- What it does: hangs a robot's slanting upper leg from a hip joint, and takes the drive that swings it.
- Datum: joint centre; z along the joint's axis, x up.
- Joint: 8 mm shaft between fork cheeks 21.2 mm apart. Bronze washers, 14 mm across and 1 mm thick, go on both sides.
- Leg: a 16 mm round bar crosses the x axis 68 mm below the joint and slopes 60° from it in the x-z plane, down and toward -z. Along the bar, a fork's face bears 5 mm below the crossing and a plate's face 20 mm above it. They are squeezed together with 13 kN.
- Drive link: its pivot is 45 mm from the axis, 74° from straight down toward +y. Its slot is 6.8 mm wide; force 790 N. The link's 4 mm pin turns in a plain bush, 5.5 mm outside and 6 mm long, that is pressed into this part.
- One a year; indoors.

Three directions meet here: the joint's axis, the drop and the sloping bar. I mill the head from one block of 7075-T6, so that no extra joint lies between them.

The hub is 20 mm wide, with a 7.96 mm seat pressed on the shaft and 0.5 mm recesses for the washers. That leaves 0.1 mm of play a side. A 20 mm square stem drops to the bar, which passes right through a boss 25 mm long. The boss fills the space between fork and plate, so the 13 kN clamps it too; a 3 mm pin fixes its angle. The sloping bore is reamed with the block on an angle plate, which a three-axis machine can do.

The lever is 6 mm thick to enter the link's slot. Where it leaves the hub, 790 N × 35 mm = 28 N m gives about 104 MPa, so it tapers from 16 mm there to 10 mm at the tip.

The model, in CadQuery:

```python
"""Right middle coxa head."""

import math
import cadquery as cq

WASHER_SUNK = 0.5
PLAY = 0.05
LEAD = 0.4
SHAFT_SEAT = 7.96  # up to 0.04 tight on the h6 shaft
WASHER = 14
HUB_R = 10
HUB_W = 20
FORK_ROOT = 30
FORK_SOCKET = 22
FORK_END = FORK_ROOT + FORK_SOCKET
TUBE_D = 16
BOSS = 20
PIN_D = 3
PIN_IN = 7
BLEND = 4.5
BUSH_SEAT = 5.5
BUSH_LEAD = 0.3
TONGUE = 6
LEVER = 45
LEVER_TIP = 5
DROP, SKEW, SWING, COXA = 68, 60, 16, 57
HEAD_BOSS = (COXA - FORK_END, 20)  # a middle coxa runs through its head, which is clamped between fork and plate: behind and before the bend
Y = cq.Vector(0, 1, 0)
Z = cq.Vector(0, 0, 1)


def sin(angle):
    return math.sin(math.radians(angle))


def cos(angle):
    return math.cos(math.radians(angle))


def hole(at, out, d, depth, lead=0, far_lead=0):
    """The cutter for a hole into the face that looks toward out, with lead-in chamfers."""
    cutter = cq.Workplane(cq.Plane(origin=at, normal=out)).circle(d / 2).extrude(-depth)
    if lead:
        cutter = cutter.union(cq.Workplane(obj=cq.Solid.makeCone(d / 2 + lead, d / 2, lead, at, out * -1)))
    if far_lead:
        cutter = cutter.union(cq.Workplane(obj=cq.Solid.makeCone(d / 2 + far_lead, d / 2, far_lead, at - out * depth, out)))
    return cutter


def belt(ra, length, rb):
    """The lever's plate, round two circles: one about the origin, one at x = length."""
    lean = math.degrees(math.acos((ra - rb) / length))
    return (
        cq.Workplane("XY", origin=(0, 0, -TONGUE / 2))
        .moveTo(ra * cos(lean), ra * sin(lean))
        .lineTo(length + rb * cos(lean), rb * sin(lean))
        .threePointArc((length + rb, 0), (length + rb * cos(lean), -rb * sin(lean)))
        .lineTo(ra * cos(lean), -ra * sin(lean))
        .threePointArc((-ra, 0), (ra * cos(lean), ra * sin(lean)))
        .close()
        .extrude(TONGUE)
    )


def tongue(radius, length):
    """Round about the origin, straight from there to x = -length."""
    return (
        cq.Workplane("XY", origin=(0, 0, -TONGUE / 2))
        .moveTo(0, -radius)
        .lineTo(-length, -radius)
        .lineTo(-length, radius)
        .lineTo(0, radius)
        .threePointArc((radius, 0), (0, -radius))
        .close()
        .extrude(TONGUE)
    )


def make_coxa_head():
    """A hip hub whose stem drops to the slanting coxa, which runs through it."""
    bend = cq.Vector(-DROP, 0, 0)
    way = cq.Vector(-cos(SKEW), 0, -sin(SKEW))  # from the bend of the coxa along its tube
    up = cq.Vector(sin(SKEW), 0, -cos(SKEW))
    mouth, side_way = bend + way * HEAD_BOSS[0], up * (BOSS / 2)
    far = bend - way * HEAD_BOSS[1]
    foot = [
        far + up * ((HUB_W / 2 - far.z) / up.z),
        far - side_way,
        mouth - side_way,
        mouth + up * ((-HUB_W / 2 - mouth.z) / up.z),
    ]
    hollow = foot[0]

    head = (
        cq.Workplane("XZ", origin=(0, HUB_R, 0))
        .polyline([(0, -HUB_W / 2), *[(c.x, c.z) for c in foot[::-1]], (0, HUB_W / 2)])
        .close()
        .extrude(2 * HUB_R)
        .edges("|Y")
        .edges(cq.selectors.NearestToPointSelector((hollow.x, 0, hollow.z)))
        .fillet(BLEND)
    )
    head = head.union(cq.Workplane("XY", origin=(0, 0, -HUB_W / 2)).circle(HUB_R).extrude(HUB_W))

    # the lever, with the inside corners at its root rounded
    angle = 90 + SWING
    lever = (
        tongue(HUB_R, BLEND - hollow.x)
        .union(belt(HUB_R - 1, LEVER, LEVER_TIP).rotate((0, 0, 0), (0, 0, 1), angle))
        .edges("|Z")
        .filter(lambda e: e.Center().x > -2 * HUB_R and HUB_R / 2 < e.Center().y < 1.5 * HUB_R)
        .fillet(BLEND)
    )
    head = head.union(lever)

    # the shaft's seat, the thrust washers' recesses and the seat of the lever's bush
    head = head.cut(hole(Z * (HUB_W / 2 - WASHER_SUNK), Z, SHAFT_SEAT, HUB_W - 2 * WASHER_SUNK, LEAD, LEAD))
    for side in (1, -1):
        head = head.cut(hole(Z * (side * HUB_W / 2), Z * side, WASHER + 2 * PLAY, WASHER_SUNK))
    bush = cq.Vector(LEVER * cos(angle), LEVER * sin(angle), TONGUE / 2)
    head = head.cut(hole(bush, Z, BUSH_SEAT, TONGUE, BUSH_LEAD, BUSH_LEAD))

    # the coxa's tube and its spring pin
    head = head.cut(hole(mouth, way, TUBE_D + PLAY, sum(HEAD_BOSS), LEAD, LEAD))
    return head.cut(hole(mouth - way * PIN_IN + Y * HUB_R, Y, PIN_D, 2 * HUB_R))


result = make_coxa_head()
```
